Between a motor's aluminium rear shield and its holding brake we need a seat for the rear bearing, 45 x 85 x 19 mm. The datum is the shield's front face.

The bearing lies from 18 mm ahead of it to 1 mm behind, and must slide lengthwise as the frame warms. A wave spring on a seat 5 mm behind the datum pushes its outer ring forward. The shield has a 94 mm bore down to that seat.

The brake, 200 mm across with a 100 mm bore, has no centring of its own and must run true to the shaft. Six M8 x 30 screws on a 122 mm circle pull it towards the shield. Their heads bear 11 mm behind the datum, and the brake's threads want 12 to 17 mm of screw.

Loads are 0.8 kN radially and 153 N m from the brake. The shield may reach 125 °C. Make 400 a year.

One turned ring in S355 can seat the bearing, centre the brake and locate in the shield. Steel is the choice because an aluminium seat would open as it warms.

The bore is 85.02 mm, so the outer ring slides under its spring. Ahead of the flange, a nose 99.9 mm across runs 15 mm into the brake's bore and centres it. Behind the flange, a 93.97 mm spigot enters the shield and stops 0.5 mm short of the spring's seat, so that the flange takes the clamping.

The flange is 140 mm across and 5 mm thick, which leaves 14 mm of screw in the brake. Six 9 mm holes pass the screws. Even at 20 kN each, they give 6 x 20 x 0.15 x 0.061 = 1.1 kN m of friction, so the 153 N m never loads their shanks. The ring is oiled.

The model, in CadQuery:

```python
"""Rear bearing sleeve.

z runs along the shaft, +z to the rear. The shield's front face, the brief's datum, is at z = 406 (BOSS_AT).
"""

import cadquery as cq

BREAK = 0.5  # chamfer on the bore, nose, flange and spigot; also the spigot's gap to the spring's seat
CLEAR = {3: 3.4, 5: 5.5, 6: 6.6, 8: 9.0, 10: 11.0}
BRAKE_END = 401
BRAKE_PCD = 122
BRAKE_SCREWS = 6
BOSS_AT = 406
NOSE_D = 99.9
NOSE_AT = 386
REAR_FLANGE_D = 140
REAR_SLEEVE_D = 93.97
REAR_BEARING, REAR_BEARING_AT, REAR_BORE = (45, 85, 19), 388, 85.02  # 6209, floating in H7
REAR_BEARING_END = REAR_BEARING_AT + REAR_BEARING[2]
WAVE_H = 4
WAVE_SEAT = REAR_BEARING_END + WAVE_H

# flange
sleeve = (
    cq.Workplane("XY", origin=(0, 0, BRAKE_END))
    .circle(REAR_FLANGE_D / 2)
    .extrude(BOSS_AT - BRAKE_END)
    .faces(">Z").edges().chamfer(BREAK)
)

# spigot
sleeve = (
    sleeve.faces(">Z").workplane()
    .circle(REAR_SLEEVE_D / 2)
    .extrude(WAVE_SEAT - BREAK - BOSS_AT)
    .faces(">Z").edges().chamfer(BREAK)
)

# nose and bore
sleeve = (
    sleeve.faces("<Z").workplane()
    .circle(NOSE_D / 2)
    .extrude(BRAKE_END - NOSE_AT)
    .faces("<Z").workplane()
    .hole(REAR_BORE)
    .faces("<Z").edges().chamfer(BREAK)
)

# brake screw holes
sleeve = (
    sleeve.copyWorkplane(cq.Workplane("XY", origin=(0, 0, BOSS_AT)))
    .polarArray(BRAKE_PCD / 2, 0, 360, BRAKE_SCREWS)
    .hole(CLEAR[8])
)

result = sleeve
```
